- Closes the base end of a hydraulic cylinder and joins it to the eye for its base pin.
- Measured from the pin's centre along the cylinder: the eye has a flat at 24 mm. The steel barrel, bore 63 and outside 75, begins at 46. The closed piston comes to 50, and the oil port is at 62.
- On one of the cylinders the eye is 37 mm long and sits between two lugs, 44 mm apart, which reach 30 mm from the pin's centre.
- Pressure up to 19 MPa. The cylinder pushes with 59 kN and pulls with 40 kN; at the end of its stroke the 59 kN also pulls on the barrel.
- No leaks, and no joint that can work loose.
- 50 a year.

Welding both joints leaves nothing to loosen or seal, so the cap is turned from S355 bar, which welds well to barrel and eye.

Toward the eye it has a 40 mm neck, which passes between the lugs with 2 mm on each side. The whole neck is a 10 mm bevel, so the weld reaches in to a 20 mm core. That ring is 942 mm². The 37 mm eye is a little shorter than the ring is wide and takes about 910 mm² of it, so 40 kN of pull gives 44 MPa. The wide shoulder starts at 34 mm, 4 mm beyond the lugs' ends.

Toward the barrel, the edge is bevelled as one half of a V, 5 mm deep in the 6 mm wall; the last 1 mm is left square, for the first run to melt. At the end of the stroke 59 kN pulls on about 1,100 mm² of seam in the V alone, 54 MPa. A 62.7 mm spigot enters the bore by 4 mm. It centres the cap, backs the root of the weld and ends just where the piston stops.

CAD program (CadQuery, mm):

```python
"""Cap 63."""

import cadquery as cq

bore, tube, neck = 63, 75, 40  # the cap's neck is welded to the eye
EYE_FLAT = 24
CAP_FROM = 34
TUBE_FROM = 46
CAP_TOP = 50
SEAM_ROOT, SEAM_HALF = 1, 3  # barrel and cap meet in a 60 degree V that stops 1 mm short of the bore, with the cap's spigot as backing


def cap_profile(bore, tube, neck):
    """The whole neck is the bevel for the eye's weld."""
    spigot, R, neck = bore / 2 - 0.15, tube / 2, neck / 2
    return [
        (0, EYE_FLAT),
        (neck - (CAP_FROM - EYE_FLAT), EYE_FLAT),
        (neck, CAP_FROM),
        (R - 2, CAP_FROM),
        (R, CAP_FROM + 2),
        (R, TUBE_FROM - SEAM_HALF),
        (bore / 2 + SEAM_ROOT, TUBE_FROM),
        (spigot, TUBE_FROM),
        (spigot, CAP_TOP - 1),
        (spigot - 1, CAP_TOP),
        (0, CAP_TOP),
    ]


profile = cap_profile(bore, tube, neck)

result = cq.Workplane("XZ").polyline(profile).close().revolve(360, (0, 0, 0), (0, 1, 0))
```
